Background: six cables run through a thin steel tube in a robot's forearm joint, and fan out as they leave it. They twist by ±180° all day, and the tube's cut edge would wear through their jackets.

From the tube's end (z = 0, z pointing out of the tube):
- Tube: 26 mm outside, 23 inside. It stands 6 mm out of a flat wall.
- Eight M5 cap screws sit in that wall round the tube, in seats 2 mm deep on a 52 mm circle. Their heads are 8.5 mm wide and reach up to z = -3.
- Cables: 5 to 8 mm each, together 21 mm across in the tube.
- The edge must be covered, the tube's bore kept open, and the cables led over a radius of at least 5 mm.
- The part turns with the tube, and must not come loose.
- 800 a year, in a dry closed room.

The cables rub over this edge as they twist, so the part has to stay put and be smooth. I print it in PA12 and tumble it. Nylon is kind to cable jackets, and a ring this small costs little to print.

A socket of 26.3 mm bore slips 5 mm over the tube, with room for glue, and stays 1 mm clear of the wall. The step at its end sits on the tube's edge. From there the bore goes on at 23 mm, the same as the tube's. But the socket's play lets the mouth sit 0.15 mm off centre, and the tube's cut edge then stands bare by that much on one side. So I ask the tube's designer to round its inner edge by 0.3 mm, before the mouth is glued on. Even on that side the rounding then ends 0.15 mm under the mouth, and no sharp steel is left bare.

The mouth stands 7 mm ahead of the tube and opens with a 5.5 mm radius. That radius needs wall, so the outside is 37 mm. The screw heads come in to 43.5 mm across, which leaves about 3 mm all round. The outer edge is rounded too, by 1.2 mm.

CAD program (build123d, mm):

```python
"""Tube mouth. It sits on the front end of J4's cable tube, and covers its edge with a bell."""

from build123d import *

J4_TUBE_D = 26
J4_TUBE = (J4_TUBE_D, 1.5, 187)  # its inner edge must be rounded by 0.3, which isn't drawn here, as the socket's play can bare 0.15 of it
MOUTH_D = 37
MOUTH_SOCKET = 5
MOUTH_LENGTH = 12

d, wall, _ = J4_TUBE
with BuildPart() as mouth:
    with BuildSketch(Plane.XZ) as section:
        Polygon((d / 2 + 0.15, -MOUTH_SOCKET), (MOUTH_D / 2, -MOUTH_SOCKET), (MOUTH_D / 2, MOUTH_LENGTH - MOUTH_SOCKET), (d / 2 - wall, MOUTH_LENGTH - MOUTH_SOCKET), (d / 2 - wall, 0), (d / 2 + 0.15, 0), align=None)
        fillet(section.vertices().group_by(Axis.X)[0].sort_by(Axis.Y)[-1], 5.5)
        fillet(section.vertices().group_by(Axis.X)[-1].sort_by(Axis.Y)[-1], 1.2)
    revolve(axis=Axis.Z)

result = mouth.part
```
